A hand-turned column must make one full turn and then stop, so that its cable isn't wound up. A peg on the column passes over this part and has to be stopped from either side. Measure from the axis of the part's pin.

- Pin: a 12 mm dowel, pointing at the column's axis.
- It sits in a slot 21 mm wide and 84 long, cut through a 30 mm disc. The pin is at half the disc's thickness, and a steel floor plate closes the slot 15 mm below the pin.
- Peg: 20 mm thick, tip 30 mm above the pin and 5.8 wide, flanks leaning 28° from upright and widening upward.
- The peg stops when its middle is about 3.7 mm past the pin.
- The turning plate's underside is 56 mm above the pin.
- Force at the peg: 4.7 kN sideways. Chips and coolant mist. 60 a year.

A fixed block would stop the peg before a full turn. This part tips instead: the peg pushes its finger over, a heel lands on the floor plate, and the peg can go no further. Coming back, the peg tips it the other way.

It tips 28°, so the 16 mm finger lies flat on the peg's flank for about 10 mm. The heels are cut at the same angle and lie flat on the plate. The finger's round end reaches 48 mm, 8 below the turning plate. The push of 4.7 / cos 28° = 5.3 kN, about 19 mm above the finger's root, bends it to roughly 120 N/mm². S355 takes that, and 6 mm fillets ease the corners.

It is laser-cut from 20 mm plate, which leaves 0.5 each side in the slot. The hole is 12.2 so that it tips freely. It is drilled, since a laser's cut through 20 mm can taper and stray by more than that 0.2 of play. Zinc keeps rust from seizing it.

CAD program (FreeCAD, mm):

```python
"""Slew tumbler."""

import math
import FreeCAD as App
import Part
from FreeCAD import Vector

DISC_T = 30
TUMBLE = 28
TUMBLER_T = 20
TUMBLER_FINGER, TUMBLER_HEEL, TUMBLER_PIN, TUMBLER_PLAY = (16, 40), (32, 8), (12, 90), 0.2


def sin(angle):
    return math.sin(math.radians(angle))


def cos(angle):
    return math.cos(math.radians(angle))


def corners(shape, *points):
    middles = [Vector(x, y, TUMBLER_T / 2) for x, y in points]
    return [e for e in shape.Edges if any(e.CenterOfMass.distanceToPoint(m) < 0.01 for m in middles)]


(wide, long), (reach, toe), sole = TUMBLER_FINGER, TUMBLER_HEEL, -DISC_T / 2
heel = [(x * cos(TUMBLE) - y * sin(TUMBLE), x * sin(TUMBLE) + y * cos(TUMBLE)) for x, y in ((0, sole), (reach, sole), (reach, sole + toe))]
half = heel + [(wide / 2, wide), (wide / 2, long)]

# when it is tipped, one heel lies flat on the floor plate
outline = Part.makePolygon([Vector(-x, y, 0) for x, y in reversed(half)] + [Vector(x, y, 0) for x, y in half])
tip = Part.Arc(Vector(wide / 2, long, 0), Vector(0, long + wide / 2, 0), Vector(-wide / 2, long, 0)).toShape()
side = Part.Face(Part.Wire(outline.Edges + [tip]))
tumbler = side.extrude(Vector(0, 0, TUMBLER_T))
tumbler = tumbler.makeFillet(6, corners(tumbler, (wide / 2, wide), (-wide / 2, wide)))
tumbler = tumbler.cut(Part.makeCylinder((TUMBLER_PIN[0] + TUMBLER_PLAY) / 2, TUMBLER_T + 2, Vector(0, 0, -1)))

result = tumbler
Part.show(result)
```
